- Job: closes the rear end of a spraying drone's frame, and holds its two decks apart and square.
- Datum: top face of the lower deck, z = 0; middle of the frame, x = 0; rear edge of the decks, y = 0, with y forward.
- The upper deck's underside is at z = 52. Both decks are 2 mm thick and take M4 screws at x = ±85, y = 9, driven from outside.
- The side beams leave 204 mm between them, x = ±102.
- A battery socket stands ahead. Its terminal barriers reach back to y = 16, between z = 7 and 45, and a 4 mm cable passes at y = 14. Both need free space.
- Load: 285 N when one rear foot lands first; assume that this part takes all of it.
- Outdoors, with rain and spray chemicals.
- 3,000 a year.

The beam has to fill 52 mm between the decks yet leave the socket's terminals free, so I make it a channel that opens forward. It is 23 mm deep, and the terminal barriers reach 7 mm into its mouth. With 4 mm flanges, 3 mm stays free above and below them.

I saw it from extruded 6061-T6 channel, 203 mm long, which leaves 0.5 mm at each side beam. The web is 3 mm thick. Even if it takes the whole 285 N as shear, that is 285 / (52 x 3), or about 2 MPa, so stiffness and threads set the sizes.

Each flange has two M4 threads at x = ±85. Four millimetres of aluminium hold more than five turns at 0.7 mm pitch, so no nuts are needed inside a channel that hands can't reach once the decks are on. Sawing, then drilling and tapping in a jig, is all the cutting. Anodising comes last, so that the sawn ends are also protected from rain and spray chemicals.

The part in CadQuery (millimetres):

```python
"""Tail beam, drawn along y. Forward is -x: its back, at the decks' rear edge, is x = 125. z = 0 is its mid-height, 26 above the lower deck."""

import cadquery as cq

FRAME_GAP = 52
BAY_HALF = 102
FRAME_HALF = 125
BEAM_WEB, BEAM_FLANGE, BEAM_SCREW_X = 3, 4, 116
TAIL_BEAM_SCREWS = (-85, 85)


def beam_section():
    """The extruded channel's section (x, z), open toward -x."""
    half, web = FRAME_GAP / 2, FRAME_HALF - BEAM_WEB
    upper = [(FRAME_HALF, half), (BAY_HALF, half), (BAY_HALF, half - BEAM_FLANGE), (web, half - BEAM_FLANGE)]
    return cq.Workplane("XZ").polyline(upper + [(x, -z) for x, z in reversed(upper)]).close()


span = (0.5 - BAY_HALF, BAY_HALF - 0.5)
screws = TAIL_BEAM_SCREWS

result = (
    beam_section()
    .extrude(span[1], both=True)
    .edges("|Y")
    .fillet(0.6)
    .copyWorkplane(cq.Workplane("XY", origin=(0, 0, FRAME_GAP / 2)))
    .pushPoints([(BEAM_SCREW_X, y) for y in screws])
    .hole(4)
)
```
